A grease pump's motor is lowered onto the pump blind, and the coupling already fixed to its shaft has to find the pump shaft and then pass 0.14 N m at 2,700 rpm. Measured down from the end of the motor's 6 mm shaft, which has a flat 2.5 mm from its axis over the last 15 mm, the pump shaft's tang begins at 9.3 mm and ends at 18.3 mm; it is milled from the round shaft, 2.8 mm thick and 5.95 mm wide over its round ends, tapering to 4.75 mm at its tip, and may stand at any angle. The space around is 21 mm across, from 17 mm above the motor shaft's end to 19 mm below it, the air is at 5 to 40 °C plus the motor's warmth, and 8,000 pumps a year take one coupling each.

One rigid piece can join the shafts if its lower end guides itself. It is turned to 14 mm from free-cutting steel: 0.14 N m on a tang bearing 5.25 mm apart is only 0.14 / 0.00525 = 27 N a side, so quick machining matters more than strength.

The upper socket is 6.03 mm wide and 11 mm deep, and stops on the motor shaft's end, which fixes the height. An M4 set screw, 5 mm below the top, bears on the flat.

The lower slot is 3 mm wide and 8.5 mm deep, open at both sides. Its V-shaped mouth is 6 mm wide at the bottom, more than the tang's 4.75 mm tip, so the tip enters the mouth at any angle, but the 45° slopes turn it into line only if they meet its corners. When the tang stands more than 90° - asin(2.8 / 4.75) = 54° off the slot, only its round ends touch, the push goes straight through the axis, and the motor stops 7 mm too high. The coupling therefore misses the need to take the tang at any angle. No other rigid mouth would meet it: at some angles its lowest point would land on the tang's flat tip or round ends, and a push there turns nothing.

Before lowering the motor, the fitter must look down at the tang and turn the coupling by hand until the slot is within 30° of it, which leaves a margin for friction. If the motor still stops 7 mm too high, the screws stay out; the fitter lifts it, turns the coupling by 60°, always the same way, and lowers it again. The slot repeats every 180°, so three positions, each good for 30° either way, cover every angle.

This gets the pump together, but it is the fitter who finds the tang, not the coupling. The lead engineer has to choose whether to accept this step, to let the pump shaft's tip be reshaped together with the mouth, or to pay for a sprung slot that drops over the tang when the motor first turns. Neither of the last two is worked out here.

The tang has 0.2 mm of play across the slot and can slide along it, which takes up small errors between the axes. Above its tip 0.8 mm stays free, so the motor does not push on the pump shaft.

The part in OpenSCAD (millimetres):

```openscad
// Coupling. z = 0 is its lower end, 17 mm below the end of the motor's shaft; z points up.

$fn = 96;
eps = 0.01;

M4 = 4;
COUPLING_D = 14;
COUPLING_L = 28;
COUPLING_BORE = 6.03;
SOCKET_L = 11;
SET_SCREW_Z = 23;
FORK_W = 3;
FORK_L = 8.5;
FORK_MOUTH = 6;
CHAMFER = 0.5;

module body() {
    rotate_extrude()
        polygon([
            [0, 0],
            [COUPLING_D / 2, 0],
            [COUPLING_D / 2, COUPLING_L - CHAMFER],
            [COUPLING_D / 2 - CHAMFER, COUPLING_L],
            [0, COUPLING_L]
        ]);
}

module socket() {
    translate([0, 0, COUPLING_L - SOCKET_L])
        cylinder(d = COUPLING_BORE, h = SOCKET_L + eps);
}

module fork() {
    translate([-FORK_W / 2, -COUPLING_D / 2 - eps, -eps])
        cube([FORK_W, COUPLING_D + 2 * eps, FORK_L + eps]);

    // the mouth turns a tang within 30 degrees of the slot into line as the motor is lowered
    rotate([90, 0, 0])
        linear_extrude(height = 2 * COUPLING_D, center = true)
            polygon([
                [-FORK_MOUTH / 2 - eps, -eps],
                [FORK_MOUTH / 2 + eps, -eps],
                [0, FORK_MOUTH / 2]
            ]);
}

module set_screw_hole() {
    translate([0, 0, SET_SCREW_Z])
        rotate([0, 90, 0])
            cylinder(d = M4, h = COUPLING_D);
}

module coupling() {
    difference() {
        body();
        socket();
        fork();
        set_screw_hole();
    }
}

coupling();
```
